In a floor robot a partition divides the bay of the removable dust and water box from the machinery, and its seals meet the box with about 5 N; 100,000 are made a year, for dusty and sometimes wet use. From the robot's centre at floor level (right, up, mm), it drops into grooves that are 2.2 wide at the bottom, where their lips end at ±94.5 and their floors at ±97.5, and that open with their draft to 3.4, ±95.1 and ±98.1 at the top, between a chassis floor at 12 and a roof rib at 69.2. A rubber bellows passes at ±44.8 by 15.2 to 42.8, with a flange to bond on the box side out to ±47.4 by 12.6 to 45.4, a suction duct passes from −82 to −44 above 54, a 5.0 water probe is bonded at (90, 18.5), and a 10 x 8 sensor and a 10 x 8 cable clip stick on the machinery side at (30, 60.5) and (78, 61.5).

This is a flat wall with cut-outs, so a 2 mm ABS plate does it, moulded so that openings and ribs come free. It is 194.8 mm wide, sits 2.9 mm deep in each groove at the bottom and 2.3 mm at the top, and ends 0.05 mm under the roof rib. Floor, grooves and roof hold it without screws. At the top the grooves leave it 0.7 mm of play each way, so the seals can lean it forward until it rests on the lips. At the bellows' upper edge it then stands 0.45 mm further forward; the box bends the bellows' sealing lip by only 0.5 mm, so the seal there all but loses its push. The plate as drawn misses that need: it must get a pad 0.5 mm high on the machinery side of each edge, over the top 8 mm, which leaves it little more than the 0.1 mm of play it has at the bottom.

The bellows' opening is 89.8 x 27.8 mm, which leaves a 2.5 mm strip all round for bonding the flange. Only 3.1 mm of plate remains below it; the chassis floor supports that strip. A notch open at the top lets the suction duct be lowered in, and a 5.05 mm hole takes the water probe.

The large opening weakens the middle, so ribs 1.2 mm thick and 2.5 mm high stiffen the band above. They are on the machinery side, where the box cannot catch them, and leave flat fields for sensor and clip.

The model, in build123d:

```python
"""Bulkhead."""

from functools import cache
from build123d import *

WALL = 2
RIB = 1.2
DRAFT = 1
LEAD = 0.4
FLOOR_Z = 12
RIB_Z = 69.2
TOP_Z = 76
MOUTH_HALF = 38
MOUTH_Z = (22, 36)
BAY_HALF, BULKHEAD_Y = 97.5, -62.5
THROAT_FOLD = (5, 3.2)
THROAT_WALL = 1.7
VALVE = (90, 18.5)
DUCT_X, DUCT_Z = (-82, -44), (54, 66.8)
ORIGIN = (0, 0)
FRONT = Plane.XZ


def rect(x0, x1, y0, y1, r=0):
    with BuildSketch() as s:
        with Locations(((x0 + x1) / 2, (y0 + y1) / 2)):
            if r:
                RectangleRounded(abs(x1 - x0), abs(y1 - y0), r)
            else:
                Rectangle(abs(x1 - x0), abs(y1 - y0))
    return s.sketch


def around(centre, w, h):
    return (centre[0] - w / 2, centre[0] + w / 2, centre[1] - h / 2, centre[1] + h / 2)


def profile(*points):
    """A closed outline. A point in a list of its own is one that an arc passes through."""
    edges, last, via = [], points[0], None
    for point in (*points[1:], points[0]):
        if isinstance(point, list):
            via = point[0]
            continue
        edges.append(Edge.make_three_point_arc(last, via, point) if via else Edge.make_line(last, point))
        last, via = point, None
    with BuildSketch() as s:
        add(Face(Wire(edges)))
    return s.sketch


def merged(*outlines, less=(), within=None):
    with BuildSketch() as s:
        add(outlines)
        if within:
            add(within, mode=Mode.INTERSECT)
        if less:
            add(less, mode=Mode.SUBTRACT)
    return s.sketch


def prisms(outlines, z0, z1, draft=DRAFT, on=Plane.XY):
    """Extrusions from the level z0, where the outlines hold, that narrow by the draft toward z1."""
    plane, way, solids = on.offset(z0), on.z_dir * (1 if z1 > z0 else -1), []
    for outline in outlines if isinstance(outlines, list) else [outlines]:
        for face in outline.faces():
            solid = extrude(plane * face, abs(z1 - z0), dir=way, mode=Mode.PRIVATE).solid()
            if draft:
                sides = [f for f in solid.faces() if abs(f.normal_at().dot(way)) < 0.01]
                solid = solid.draft(sides, Plane(plane.origin, z_dir=way), draft)
            solids.append(solid)
    return solids


def pad(outlines, z0, z1, draft=DRAFT, on=Plane.XY, mode=Mode.ADD):
    add(prisms(outlines, z0, z1, draft, on), mode=mode)


def turned(points, places=(ORIGIN,), on=Plane.XY):
    """Bodies of revolution from a profile (radius, height), one at each place."""
    solid = revolve(Plane.XZ * profile(*points), Axis.Z, mode=Mode.PRIVATE).solid()
    return [on.location * Pos(*place) * solid for place in places]


def spin(points, places=(ORIGIN,), on=Plane.XY, mode=Mode.ADD):
    add(turned(points, places, on), mode=mode)


def bore(d, z0, z1, places=(ORIGIN,), lead=LEAD, on=Plane.XY):
    """Straight holes with a lead-in at the mouth z0."""
    mouth = [(d / 2 + lead, z0), (d / 2, z0 + lead * (1 if z1 > z0 else -1))] if lead else [(d / 2, z0)]
    spin([(0, z0), *mouth, (d / 2, z1), (0, z1)], places, on, Mode.SUBTRACT)


def mouth(more):
    return (-MOUTH_HALF - more, MOUTH_HALF + more, MOUTH_Z[0] - more, MOUTH_Z[1] + more)


@cache
def make_bulkhead():
    back, front = -BULKHEAD_Y, -BULKHEAD_Y - WALL
    with BuildPart() as p:
        notch = rect(DUCT_X[0] - 0.1, DUCT_X[1] + 0.1, DUCT_Z[0], TOP_Z)
        pad(merged(rect(-BAY_HALF + 0.1, BAY_HALF - 0.1, FLOOR_Z, RIB_Z - 0.05), less=[notch, rect(*mouth(WALL + THROAT_FOLD[1] + THROAT_WALL))]), back, front, 0, FRONT)
        ribs = [rect(*around((0, 50), 186, RIB)), rect(-42, 93, 66, 66 + RIB), *[rect(*around((x, 58), RIB, 17)) for x in (-40, 0, 45, 90)]]
        pad(ribs, front, front - 2.5, 0, FRONT)
        bore(5.05, front, back, [VALVE], 0.3, FRONT)
    return p.part


result = make_bulkhead()
```
